We need the rib that holds a display dinosaur's soft foam trunk in shape just ahead of the hips. Take the centre of the rib's upright plane as datum.

- The foam's hollow there is an upright oval, 300 mm wide and 516 mm high, with half-circle ends. The rib must fill it.
- The only support is a 40 mm square steel tube that runs fore and aft through the oval. Its top face crosses the rib's plane 130 mm above the datum and rises 13.2° toward the front.
- A 6 mm cross bar lies on that tube just behind the rib and touches both its flanks.
- Six 6 mm rods run lengthwise over its outside.

The foam weighs about 20 N on this rib, and a hand may push a flank with 30 N. It is dry inside the body. Make 30 a year.

The foam fixes the outline, so what is left to settle is how the rib stands on the tube. I bend the whole piece from one 6 mm mild steel rod, about 1.5 m long. It cold-bends without a dedicated tool and welds easily to the tube.

One end turns in at the top of the oval, on a 9 mm centreline radius, and runs down the middle as a spoke. That saves a separate foot and its weld. The other end comes round to 1.5 mm short of the spoke's bend, where a weld fills the gap and closes the ring.

The tube's top slopes by 13.2°, so a plain upright spoke would touch it on one edge only. The last 14 mm are therefore bent square to the slope and sit flat for welding. A single spoke would let the ring twist under a push on one flank; the cross bar behind it takes that.

The part in CadQuery (millimetres):

```python
"""Trunk hoop C, the rib, drawn lying flat: the datum is the origin, y is up and z points to the front."""

import math
import cadquery as cq

TRUNK_HOOPS = [(-192, 1305, 0, 141, 120), (-105, 1322, 0, 146, 142), (135, 1379, 0, 150, 216), (240, 1408, 0, 180, 160), (345, 1433, 0, 192, 136), (458, 1449, 0, 184, 136), (535, 1460, 0, 170, 144)]
TRUSS_TUBE = (40, 2.5)
ROD_D = 6
TRUSS_X = (-240, 610)
TRUSS_RISE = 200
UPPER_CHORD_Z = 1400
SPOKE_R = 9
SPOKE_FOOT = 14


def lead(radius, angle):
    """How far before a corner its bend begins."""
    return radius * math.tan(math.radians(angle) / 2)


TRUSS_SLOPE = math.degrees(math.atan2(TRUSS_RISE, TRUSS_X[1] - TRUSS_X[0]))
CHORD_HALF = TRUSS_TUBE[0] / 2 / math.cos(math.radians(TRUSS_SLOPE))


def chord_z(x, start):
    return start + (x - TRUSS_X[0]) * math.tan(math.radians(TRUSS_SLOPE))


def footed_hoop_path(oval):
    """A hoop whose one end is bent in as a spoke, with its foot set square to the spine."""
    radius, half = oval[3] - ROD_D / 2, oval[4] / 2
    lean = math.asin(SPOKE_R / (radius - SPOKE_R))
    spoke_top = half + (radius - SPOKE_R) * math.cos(lean)
    middle = math.radians(135) - lean / 2  # halfway round the bend from spoke to ring
    gap = ROD_D / 2 / radius

    top = chord_z(oval[0], UPPER_CHORD_Z) + CHORD_HALF
    rise = math.radians(TRUSS_SLOPE)
    foot_z = SPOKE_FOOT * math.sin(rise)
    foot_y = top - oval[1] + foot_z * math.tan(rise)
    corner_y = foot_y + SPOKE_FOOT * math.cos(rise)
    reach = lead(SPOKE_R, TRUSS_SLOPE)

    path = (
        cq.Workplane("YZ")
        .moveTo(foot_y, foot_z)
        .lineTo(corner_y - reach * math.cos(rise), reach * math.sin(rise))
        .tangentArcPoint((corner_y + reach, 0), relative=False)
        .lineTo(spoke_top, 0)
        .copyWorkplane(cq.Workplane("XY"))
        .moveTo(0, spoke_top)
        .threePointArc(
            (SPOKE_R + SPOKE_R * math.cos(middle), spoke_top + SPOKE_R * math.sin(middle)),
            (radius * math.sin(lean), half + radius * math.cos(lean)),
        )
        .tangentArcPoint((radius, half), relative=False)
        .lineTo(radius, -half)
        .threePointArc((0, -half - radius), (-radius, -half))
        .lineTo(-radius, half)
        .tangentArcPoint((-radius * math.sin(gap), half + radius * math.cos(gap)), relative=False)
        .wire()
    )
    start = cq.Plane(origin=(0, foot_y, foot_z), xDir=(1, 0, 0), normal=(0, math.cos(rise), -math.sin(rise)))
    return path, start


path, start = footed_hoop_path(TRUNK_HOOPS[2])
d = ROD_D

result = cq.Workplane(start).circle(d / 2).sweep(path)
```
